As a centrifuge slows, liquid swirling in the cup stirs up the pellet. Design a removable divider that stands on the cup's long midplane and stills it.

Take the cup's rim as datum. The inside is 177.8 mm long there and narrows 2° at each end. The floor is an arc of 112.1 mm radius about a point 43.2 mm below the rim, and a 9 mm radius blends it into each end. At each end two guide ribs start 10.2 mm down. The gap between them is 5.6 mm at the top and 3.7 mm near the floor. A cover skirt hangs 5 mm into the mouth. Both halves must fill and drain together. It must lift out for washing, and stand autoclaving at 121 °C and about 7,460 x g, which acts along its own plane. 1,200 a year.

A flat plate of one thickness is enough, since the field acts in its plane and the guides hold it upright. I mould it in PEI, which stays stiff through the autoclave. At 3 mm thick it drops easily into the 5.6 mm gap and ends with about 0.35 mm a side near the floor, so it finds its place without a tight fit.

The ends follow the cup's 2° taper with 0.6 mm of play. The lower edge has the floor's own 112.1 mm radius, so it rests along the curve and not on two points. Its top is level with the guides, 10.2 mm below the rim and clear of the cover's skirt.

A half-round port of 12 mm radius at the lowest point joins the two halves. The lower corners are rounded at 10 mm to clear the cup's own blend, the upper ones at 3 mm for the fingers.

CAD program (FreeCAD, mm):

```python
"""Partition. Stills the liquid while the rotor slows.

The origin is the centre of the floor's arc, 43.2 mm below the cup's rim. X runs along the cup, Z up.
"""

import FreeCAD as App
import Part
from FreeCAD import Vector
from math import radians, tan

MOUTH_L = 177.8
CUP_H, CUP_WALL, CUP_DRAFT, CUP_FLOOR = 157.7, 3, 2, -114.5  # CUP_FLOOR is the cup's flat underside, CUP_H its height from there to the rim
BOTTOM_R = 115.1
BOTTOM_BLEND = 9
RIM_Z = CUP_FLOOR + CUP_H
SLOT_TOP = 33
PARTITION_T, PARTITION_PLAY, PARTITION_PORT = 3, 0.6, 12


def slope(angle):
    return tan(radians(angle))


def corners(shape):
    """The edges through the plate's thickness, at its left and right"""
    return [e for e in shape.Edges if abs(e.CenterOfMass.y) < 1e-4 and abs(e.CenterOfMass.x) > 1]


radius = BOTTOM_R - CUP_WALL
rim = MOUTH_L / 2 - PARTITION_PLAY
top = rim - (RIM_Z - SLOT_TOP) * slope(CUP_DRAFT)
low = rim - CUP_H * slope(CUP_DRAFT)
front, across = -PARTITION_T / 2, Vector(0, 1, 0)

side = Part.makePolygon([
    Vector(-low, front, CUP_FLOOR),
    Vector(low, front, CUP_FLOOR),
    Vector(top, front, SLOT_TOP),
    Vector(-top, front, SLOT_TOP),
    Vector(-low, front, CUP_FLOOR),
])
plate = Part.Face(side).extrude(across * PARTITION_T)
plate = plate.common(Part.makeCylinder(radius, PARTITION_T, Vector(0, front, 0), across))
plate = plate.Solids[0]
plate = plate.makeFillet(BOTTOM_BLEND + 1, [e for e in corners(plate) if e.CenterOfMass.z < 0])
plate = plate.makeFillet(3, [e for e in corners(plate) if abs(e.CenterOfMass.z - SLOT_TOP) < 1e-4])
plate = plate.cut(Part.makeCylinder(PARTITION_PORT, PARTITION_T + 2, Vector(0, front - 1, -radius), across))

result = plate.Solids[0]
Part.show(result)
```
